- A toy robot charges and exchanges data through this socket: one in its battery box and two in its head, so 30,000 a year.
- It accepts any standard USB-C plug, either way up. The plug's slot fits over a central tongue 6.7 mm wide and 0.7 mm thick.
- It lies on the flat face of a circuit board and is soldered there, with its mouth about 2 mm past the board's edge.
- In the head it looks out through an opening 9.3 mm wide and 3.6 mm high.
- Rating: 3 A at 5 V.
- Pupils plug in daily, often crookedly, and lever on the cable.

Because the plug is standard, I buy a standard receptacle. The outer shell takes the crooked plugging, so it is stamped from stainless steel, which keeps its shape at a wall of 0.3 mm.

The mouth is 8.34 x 2.56 mm and 6.2 mm deep, rounded at its corners to guide the plug. Outside, the shell measures 8.94 x 3.2 mm and is 7.35 mm long. That leaves 0.2 mm all round in the head's opening, so the housing doesn't strain the solder joints.

The tongue stands in the middle of the mouth's height, so the plug fits either way up. It begins 1.5 mm behind the mouth: the shell lines the plug up before it meets the tongue, which is the weakest feature. The back is closed and carries the tongue. The shell's flat underside lies on the board, where it is soldered. With that solder alone, a pupil who levers on the cable could peel it off together with the board's copper. So I choose a version with four shell legs, soldered into plated slots in the board. They reach 1 mm down, and so end 0.2 mm inside the head's board, which is 1.2 mm thick. One pair stands 3.2 mm behind the mouth and the other 7 mm. Many versions have their front legs nearer the mouth, where the slots would break into the board's edge, 2 mm behind it, so I check the legs on the maker's drawing before I order.

I ask the boards' designer for four slots of 1 x 0.6 mm at each socket, 8.64 mm apart across it, with copper rings 0.2 mm wide, which stay clear of the head's screw bosses. The front slots then begin 0.7 mm from the edge. In the head, the outer slots lie over two corner blocks of the rear housing, which press on the board. I ask the housing's designer to cut these blocks back by 0.5 mm, as far as 5 mm from the socket's middle, so that the solder doesn't keep the board from its seat.

The model, in CadQuery:

```python
"""USB socket. Its mouth lies at y = 0 and looks toward -y."""

import cadquery as cq

USB_SIZE, USB_MOUTH, USB_TONGUE = (8.94, 3.2, 7.35), (8.34, 2.56, 6.2), (6.7, 0.7)  # USB Type-C receptacle
USB_LEG, USB_LEG_PITCH, USB_LEG_Y = (0.3, 0.6, 1), (8.64, 3.8), 5.1  # shell legs, soldered into plated slots; the last is the middle of the four


def rounded_block(width, height, depth):
    return (
        cq.Workplane("XY", origin=(0, 0, USB_SIZE[1] / 2))
        .box(width, depth, height, centered=(True, False, True))
        .edges("|Y")
        .fillet(height / 2 - 0.3)
    )


socket = rounded_block(*USB_SIZE).cut(rounded_block(*USB_MOUTH))

tongue = cq.Workplane("XY", origin=(0, 1.5, USB_SIZE[1] / 2)).box(
    USB_TONGUE[0], USB_MOUTH[2] - 1, USB_TONGUE[1], centered=(True, False, True)
)

# the legs run down from the shell's side walls
legs = (
    cq.Workplane("XY", origin=(0, USB_LEG_Y, USB_SIZE[1] / 2))
    .rarray(*USB_LEG_PITCH, 2, 2)
    .rect(USB_LEG[0], USB_LEG[1])
    .extrude(-(USB_SIZE[1] / 2 + USB_LEG[2]))
)

result = socket.union(tongue).union(legs)
```
